We need the bottom of a tracked robot's hull, five a year. Take the middle of its inside face as datum, x forward.

Four walls, each 6 mm thick, stand on it, centred on y = ±31 and ±181, with M3 threads at x = ±30, ±60, ±150 and ±175. A 3 mm sill stands outside each outer wall. The hull's side walls end at x = ±205.

Drive belts run underneath from y = ±36 to ±186, their tooth tips 6.2 mm below datum. Strips 3 mm thick must fit between, screwed at y = ±84 and ±132 as well as under the outer walls. The belts' drums have a radius of 62.7 mm, with axles at x = ±270, 54 mm above datum. Stones will press the belts inward.

Inside, it carries thirteen electronic units, a power board and two 1 kg batteries, and takes the motor drivers' heat. A circuit board of 110 × 40 mm must come out downward at the middle. Expect rain and grit.

The belts leave 6.2 mm, and the strips take 3 of it, so the sheet can be 3 mm thick with 0.2 mm to spare. I use 5052 aluminium: it bends without cracking and spreads the drivers' heat. It is laser-cut, bent and anodised.

The plate measures 410 × 374 mm, wide enough to reach under both sills. Beyond its ends a belt pressed in by a stone would drive its teeth against a bare edge. So each end has two lips, one over each belt, turned up by 30 degrees. They make a ramp and still keep about 4 mm from the drums.

Holes under the walls are 3.4 mm, for screws into the wall edges. Everything else screws into M3 threads cut in the sheet itself, six turns each, so no nuts are needed where the belts run. The middle opening is 118 × 42 mm and lets the board through, with four threads round it for a cover.

The model, in build123d:

```python
"""Floor. z = 0 is its underside; the datum, the middle of its inside face, lies at z = 3."""

from functools import cache
from math import cos, radians, sin
from build123d import *

CLEARANCE = {2.5: 2.9, 3: 3.4, 4: 4.5, 5: 5.5, 6: 6.6}
MAIN_Y = 36
BODY_X = 205
SPINE_Y, FRAME_Y, FRAME_T = 34, 184, 6
SPINE_SCREW_Y, FRAME_SCREW_Y = SPINE_Y - FRAME_T / 2, FRAME_Y - FRAME_T / 2
FLOOR_T = 3
LIP_X, LIP_L, LIP_RISE = 208, 16, 30      # the floor's ends are turned up over the belts
HULL_SCREWS_X, STRIP_SCREWS_X = (-150, -30, 30, 150), (-175, -60, 60, 175)
BELLY_OPENING = (118, 42)
BELLY_SCREWS = (65, 18)
FLOOR_SLIDES_Y = (84, 132)
SILL_T = 3
EAR = 9
POWER_AT, POWER_SIZE = (156, 137), (76, 72)
BOARD_HOLE_EDGE = 4
BATTERY_Y = 143
TRAY_SCREWS = [(x, y) for x in (-55, 55) for y in (-26, 26)]
UNITS = {"Track driver": (62, 54, 24), "Flipper driver": (46, 44, 18), "Computer": (104, 76, 42), "Converter": (46, 50, 24),
         "Contactor": (40, 44, 52), "Fuse block": (60, 52, 34), "Router": (128, 120, 26), "Stop receiver": (80, 56, 22),
         "Voltage alarm": (18, 14, 40), "Satellite receiver": (30, 46, 30), "Network switch": (50, 48, 38), "Video encoder": (54, 44, 32),
         "Gas sensor": (34, 28, 24), "Servo hub": (44, 42, 30), "Rear camera": (30, 24, 22), "Pack diode": (40, 22, 18), "Brake chopper": (64, 44, 26)}
FLOOR_UNITS = [*[("Track driver", -70, 72 * s, 0) for s in (-1, 1)], *[("Flipper driver", x, 72 * s, 0) for s in (-1, 1) for x in (5, 75)],
               ("Computer", 157, -108, 90), ("Converter", -112, -139, 90), ("Contactor", -112, 139, 90), ("Fuse block", 156, 70, 0),
               *[("Pack diode", 97, BATTERY_Y * s, 90) for s in (-1, 1)], ("Brake chopper", -150, 0, 0)]
UP = Vector(0, 0, 1)
HANGING = (Align.CENTER, Align.CENTER, Align.MAX)


def polar(r, angle, centre=(0, 0)):
    return (centre[0] + r * cos(radians(angle)), centre[1] + r * sin(radians(angle)))


def grid(x, y):
    return [(i * x, j * y) for i in (-1, 1) for j in (-1, 1)]


def on(z, points):
    return [(x, y, z) for x, y in points]


def mouths(points, way):
    return [Location(Plane(origin=p, z_dir=way)) for p in points]


def drilled(points, d, depth, way=UP):
    """Holes that open toward way."""
    with Locations(*mouths(points, way)):
        Cylinder(d / 2, depth, align=HANGING, mode=Mode.SUBTRACT)


def outline(corners):
    """A polygon of (x, y, corner radius)."""
    with BuildSketch() as shape:
        Polygon(*[c[:2] for c in corners], align=None)
        for x, y, radius in corners:
            if radius:
                fillet(shape.vertices().sort_by_distance((x, y, 0))[0], radius)
    return Sketch([f if f.normal_at().Z > 0 else -f for f in shape.faces()])


def ears(name, x=0, y=0, turn=0):
    """The two screw holes of a bought unit."""
    return [polar(UNITS[name][0] / 2 + EAR / 2, turn + a, (x, y)) for a in (0, 180)]


def board_holes(size, at=(0, 0)):
    return [(at[0] + x, at[1] + y) for x, y in grid(size[0] / 2 - BOARD_HOLE_EDGE, size[1] / 2 - BOARD_HOLE_EDGE)]


def rows(xs, *ys):
    """Rows of screws along both sides of the hull."""
    return [(x, side * y) for y in ys for side in (-1, 1) for x in xs]


def bent_section(path, thickness, radius):
    """A sheet's section: path is its inner face, which turns left at each bend."""
    points = [Vector(p) for p in path]
    normals = [(b - a).normalized().cross(UP) for a, b in zip(points, points[1:])]
    mitres = [normals[0], *[(a + b) / (1 + a.dot(b)) for a, b in zip(normals, normals[1:])], normals[-1]]
    face = lambda t: [((p + n * t).X, (p + n * t).Y, (radius + t) * (0 < k < len(path) - 1)) for k, (p, n) in enumerate(zip(points, mitres))]
    return outline(face(thickness) + face(0)[::-1])


TRAY_HOLES = [(x, side * BATTERY_Y + y) for side in (-1, 1) for x, y in TRAY_SCREWS]
HULL_SCREWS = rows(HULL_SCREWS_X, SPINE_SCREW_Y, FRAME_SCREW_Y)


@cache
def make_floor():
    lip = bent_section(((BODY_X - FLOOR_T, FLOOR_T), (LIP_X, FLOOR_T), polar(LIP_L, LIP_RISE, (LIP_X, FLOOR_T))), FLOOR_T, FLOOR_T)
    with BuildPart() as part:
        with BuildSketch():
            RectangleRounded(2 * BODY_X, 2 * (FRAME_Y + SILL_T), 2)
            RectangleRounded(*BELLY_OPENING, 2, mode=Mode.SUBTRACT)
        extrude(amount=FLOOR_T)
        for turn in (0, 180):
            for y in (FRAME_Y, -MAIN_Y):
                extrude(Rot(0, 0, turn) * (Plane.XZ.offset(-y) * lip), FRAME_Y - MAIN_Y)
        drilled(on(FLOOR_T, HULL_SCREWS + rows(STRIP_SCREWS_X, SPINE_SCREW_Y, FRAME_SCREW_Y)), CLEARANCE[3], FLOOR_T)
        threads = rows(STRIP_SCREWS_X, *FLOOR_SLIDES_Y) + TRAY_HOLES + [p for unit in FLOOR_UNITS for p in ears(*unit)] + grid(*BELLY_SCREWS) + board_holes(POWER_SIZE, POWER_AT)
        drilled(on(FLOOR_T, threads), 3, FLOOR_T)
    return part.part


result = make_floor()
```
